- Two of these tie an upright 30 mm column to a horizontal 3 mm plate, one on the column's left side and one on its right.
- Datum: the corner between the plate's top and the column's side.
- Column: slotted, M6 screw 22 mm above the plate, on the side's centre line.
- Plate: M5 thread 22 mm out from the column, on the same line. The column may stand up to 1 mm out of place in the plate's opening.
- Load: a lean on the figure pushes column against plate with up to 300 N sideways, shared by the pair.
- Both screws are put in last, from the side and from above, with a torso still to come down over them.
- Two a year, used indoors.

Each angle takes 150 N at the column screw, 22 mm above the plate. A folded strip of 3 mm aluminium, 30 mm wide with 36 mm legs, carries that. The weakest place is across the hole in the foot, where 23 mm of width is left: 150 × 22 / (23 × 3² / 6) = 96 MPa, against a yield of about 190.

Both holes are 7 mm. On the column that suits the M6 screw. On the plate it leaves the M5 screw 1 mm all round, which is the error the column may have, so nothing is forced when the screws are tightened.

Laser cutting and one fold suit two pieces a year. The inside radius equals the sheet thickness, and the legs end 14 mm beyond the hole centres, so the angle stays small under the torso.

The part in CadQuery (millimetres):

```python
"""Waist angle. It stands on the waist plate (z = 0) at the column's side (x = 0)."""

import cadquery as cq

AL_T = 3  # thickness of the aluminium sheet
ANGLE_LEG, ANGLE_W, ANGLE_HOLE = 36, 30, 22
SLOT_HOLE_D = 7

t = AL_T
part = (
    cq.Workplane("XZ")
    .moveTo(ANGLE_LEG, 0)
    .lineTo(2 * t, 0)
    .tangentArcPoint((0, 2 * t), relative=False)
    .lineTo(0, ANGLE_LEG)
    .lineTo(t, ANGLE_LEG)
    .lineTo(t, 2 * t)
    .tangentArcPoint((2 * t, t), relative=False)
    .lineTo(ANGLE_LEG, t)
    .close()
    .extrude(ANGLE_W / 2, both=True)
)
part = part.cut(cq.Workplane("XY").center(ANGLE_HOLE, 0).circle(SLOT_HOLE_D / 2).extrude(t))
part = part.cut(cq.Workplane("YZ").center(0, ANGLE_HOLE).circle(SLOT_HOLE_D / 2).extrude(t))

result = part
```
